We need a threshold for the double door of a high-voltage switch room, in an outdoor steel cabin. The room must reach IP54 in driving rain and dust.

The doorway is 1610 mm wide, between two posts 80 mm deep. It stands on a base beam, also 80 mm deep, whose upper edges are rounded to 7.5 mm. The floor behind is level with the beam's top.

The doors close from outside. Along their foot runs a rubber lip, which is pressed back by 1.6 mm against whatever lies in the plane of the wall's outside face. The lip reaches from 3 to 30 mm above the beam's top; higher up the seal is thicker and would foul. At present there is nothing there for it to press on.

People step on the threshold, so allow 1 kN on a 100 mm length. Yearly need: 150.

A door seal needs a flat face under its lip, and the lip ends 3 mm above the beam. The sill supplies that face: a rectangular tube 20 mm high, set flush with the wall. The lip laps it by 17 mm, 14 of them flat below the tube's rounded edge. Its top stays 10 mm below the thicker part of the seal. The same 20 mm stands as a step against water running in.

S235 tube, 40 x 20 x 2 mm, is sawn to the doorway's 1610 mm and welded to the beam and both posts. There are no holes to leak.

At 40 mm deep, it rests on 29.5 mm of the beam's flat, between the beam's rounded edge and its own rear one. A foot bends its top wall, 36 mm wide inside, with 1000 x 36 / 8 = 4500 N·mm. Over a 100 mm length that is 4500 / 67 = 67 MPa, so 2 mm is enough.

CAD program (CadQuery, mm):

```python
"""HV sill."""

import cadquery as cq

SHEET = 2
SILL_H, SILL_W = 20, 40
HV_DOOR_W = 1610


def hollow_section(us, vs, wall):
    """Rectangular tube, with outside corners of 1.5 walls."""
    width, height = us[1] - us[0], vs[1] - vs[0]
    outside = cq.Sketch().rect(width, height).vertices().fillet(1.5 * wall)
    inside = cq.Sketch().rect(width - 2 * wall, height - 2 * wall).vertices().fillet(0.5 * wall)
    return outside.reset().face(inside, mode="s").moved(cq.Location((sum(us) / 2, sum(vs) / 2, 0)))


width = HV_DOOR_W

result = cq.Workplane("YZ").placeSketch(hollow_section((0, SILL_W), (0, SILL_H), SHEET)).extrude(width)
```
